A robot joint's output flange runs in a crossed-roller bearing, and this part clamps the bearing's inner ring to it and gives the output seal a running surface. From the bearing's front face, the ring to be clamped spans 40 to 45 mm diameter, the flange's M39 x 0.5 thread runs from 0.9 to 2.8 mm with a 0.4 mm chamfer at its end, the arm's face lies at 2.8 mm, and a 1.6 mm wide lip seal for a 44 mm shaft starts at zero, followed by a fixed ring of 44.6 mm bore. It must hold 5,100 N of axial load, turn at up to 180 rpm and resist splashes; 1,500 are needed a year.

There are only 2.8 mm between bearing and arm, so I make the nut 2.6 mm high and keep it 0.2 mm below the arm's face. About 1.5 mm of thread engages, three turns. At the nut's minor diameter of 38.46 mm the flange's thread fills three quarters of that length, and 5,100/(π x 38.46 x 0.75 x 1.5) gives 38 MPa in shear; the flange's 7075-T6 aluminium shears at about 330 MPa.

It is turned from quenched and tempered 42CrMo4 tube. Thread, clamping face and the 44 mm seal land are cut in one chucking, so the land runs true to the thread. Nickel plating protects the steel against splashes.

The seal runs on the outside, so spanner slots cannot go there. Four holes of 1.2 mm, 1 mm deep, stand in the front face on a 20.6 mm radius instead. They leave 0.8 mm of wall to the seal land and 0.5 mm to the thread.

The part in FreeCAD (millimetres):

```python
"""Bearing nut. Clamps the main bearing's inner ring; the output seal runs on it. From quenched and tempered tube, nickel plated"""

import math
import FreeCAD as App
import Part
from FreeCAD import Vector

LEAD_IN = 0.3
EDGE = 0.2
DRILL_POINT = 140
MAIN_W = 5
MAIN_Z = 51.7
MAIN_TOP_Z = MAIN_Z + MAIN_W
NUT_D = 44
NUT_H = 2.6
NUT_THREAD = 39
SPANNER_HOLES, SPANNER_D, SPANNER_DEPTH, SPANNER_R = 4, 1.2, 1, 20.6


def polar(radius, angle):
    return radius * math.cos(math.radians(angle)), radius * math.sin(math.radians(angle))


def spaced(count, start=0):
    return [start + k * 360 / count for k in range(count)]


NUT = [(NUT_THREAD, MAIN_TOP_Z, 0.1), (NUT_D, MAIN_TOP_Z, EDGE), (NUT_D, MAIN_TOP_Z + NUT_H, LEAD_IN), (NUT_THREAD, MAIN_TOP_Z + NUT_H, 0.1)]


def turned(points):
    face = Part.Face(Part.makePolygon(points + [points[0]]))
    return face.revolve(Vector(0, 0, 0), Vector(0, 0, 1), 360)


def section(corners):
    """Half section of a turned piece, in the XZ plane."""
    origin = min(corner[1] for corner in corners)
    vertices = [Vector(d / 2, 0, z - origin) for d, z, size in corners]
    points = []
    for i, (d, z, size) in enumerate(corners):
        vertex = vertices[i]
        for neighbour in (vertices[i - 1], vertices[(i + 1) % len(vertices)]):
            points.append(vertex + (neighbour - vertex).normalize() * size)
    return points


def blind_hole(d, depth):
    """What a drill takes out below z = 0."""
    point = d / 2 / math.tan(math.radians(DRILL_POINT / 2))
    return turned([
        Vector(0, 0, 0),
        Vector(0, 0, -depth - point),
        Vector(d / 2, 0, -depth),
        Vector(d / 2, 0, -EDGE),
        Vector(d / 2 + EDGE, 0, 0),
    ])


def front(z, radius, angles):
    return [Vector(*polar(radius, angle), z) for angle in angles]


hole = blind_hole(SPANNER_D, SPANNER_DEPTH)
nut = turned(section(NUT))
for position in front(NUT_H, SPANNER_R, spaced(SPANNER_HOLES)):
    nut = nut.cut(hole.translated(position))

result = nut
Part.show(result)
```
